The spindle of an optical encoder joins a coupling hub in front to a glass code disc behind. Zero is the front face of the front bearing, rearward positive, in mm. Two bearings of 8 mm bore, with inner rings 10.6 across, lie at 0 to 5 and 7 to 12, with a spacer between the inner rings. The aluminium hub has a 7 mm bore and reaches forward from 0; a slot crosses it from 5.5 forward on, and it must never turn on the spindle, since it holds the motor's zero angle. The disc, 39 across with a 12 mm bore and 1 thick, has its front face at 14.5. Its tracks are read by light from radius 15 outward, and it is centred under a camera before its glue sets. Speed reaches 3000 rpm, torque 0.02 N m and temperature 100 °C. Rust near the optics is not acceptable. Quantity: 12,000 a year.

Stainless 303 does not rust beside the glass and turns cleanly, and every feature is round, so the part comes off a bar lathe.

The front stub is 7.04 mm, held to h6, for a 0.04 mm press fit that keeps the hub from slipping when hot. It is 5.3 mm long and ends 0.2 mm short of the hub's slot.

The bearing seat is 7.98 mm in diameter. The rings slide on and are bonded, so no press force passes through such small bearings. Behind them a 10.4 mm shoulder touches only the inner ring. Hub and shoulder clamp the two rings on their spacer.

The disc rests on a table 21.6 mm across and 1.5 mm thick. That gives the glue a broad face and stays more than 4 mm inside the light path. The pilot through the disc is 11.9 mm, so the disc can be moved 0.05 mm any way from the middle until its tracks run true.

The part in build123d (millimetres):

```python
"""Encoder spindle. Here z runs forward, and the front face of the front bearing lies at z = -119.5."""

from build123d import *

LEAD = 0.5
STUB_D = 7
STUB_L = 5.3
HUB_GRIP = 0.04
SMALL_BEARING = (8, 16, 5, 10.6)
SMALL_BEARING_Z = -119.5
WAVE_H = 2
BOND = 0.02
HUB_BOSS_D = 10.4
BASE_HUB_Z = SMALL_BEARING_Z - 2 * SMALL_BEARING[2] - WAVE_H
TABLE_D = 21.6
TABLE_Z = -134
TABLE_T = 1.5
DISC_BORE = 12
DISC_T = 1
DISC_PLAY = 0.1  # room in which the disc is centred on its tracks before the glue is cured
STUB_R = (STUB_D + HUB_GRIP) / 2
SPINDLE_TIP_Z, SPINDLE_R = SMALL_BEARING_Z + STUB_L, (SMALL_BEARING[0] - BOND) / 2
SPINDLE_FRONT = [(STUB_R - LEAD, SPINDLE_TIP_Z), (STUB_R, SPINDLE_TIP_Z - LEAD), (STUB_R, SMALL_BEARING_Z), (SPINDLE_R, SMALL_BEARING_Z - LEAD), (SPINDLE_R, BASE_HUB_Z),
                 (HUB_BOSS_D / 2, BASE_HUB_Z), (HUB_BOSS_D / 2, TABLE_Z + TABLE_T), (TABLE_D / 2, TABLE_Z + TABLE_T), (TABLE_D / 2, TABLE_Z)]
DISC_PILOT_R = (DISC_BORE - DISC_PLAY) / 2
SPINDLE_REAR = [(DISC_PILOT_R - 0.3, TABLE_Z - DISC_T - 0.3), (DISC_PILOT_R, TABLE_Z - DISC_T), (DISC_PILOT_R, TABLE_Z), (TABLE_D / 2, TABLE_Z)]


def section(points):
    """A half section through the axis from corners (r, z) or (r, z, radius)."""
    with BuildSketch() as sketch:
        with BuildLine():
            Polyline(*[p[:2] for p in points], close=True)
        make_face()
        for r, z, radius in (p for p in points if len(p) == 3):
            fillet(sketch.vertices().sort_by_distance((r, z, 0))[0], radius)
    return Plane.XZ * sketch.sketch


with BuildPart() as spindle:
    revolve(section([(0, SPINDLE_TIP_Z), *SPINDLE_FRONT, *SPINDLE_REAR[-2::-1], (0, SPINDLE_REAR[0][1])]), Axis.Z)

result = spindle.part
```
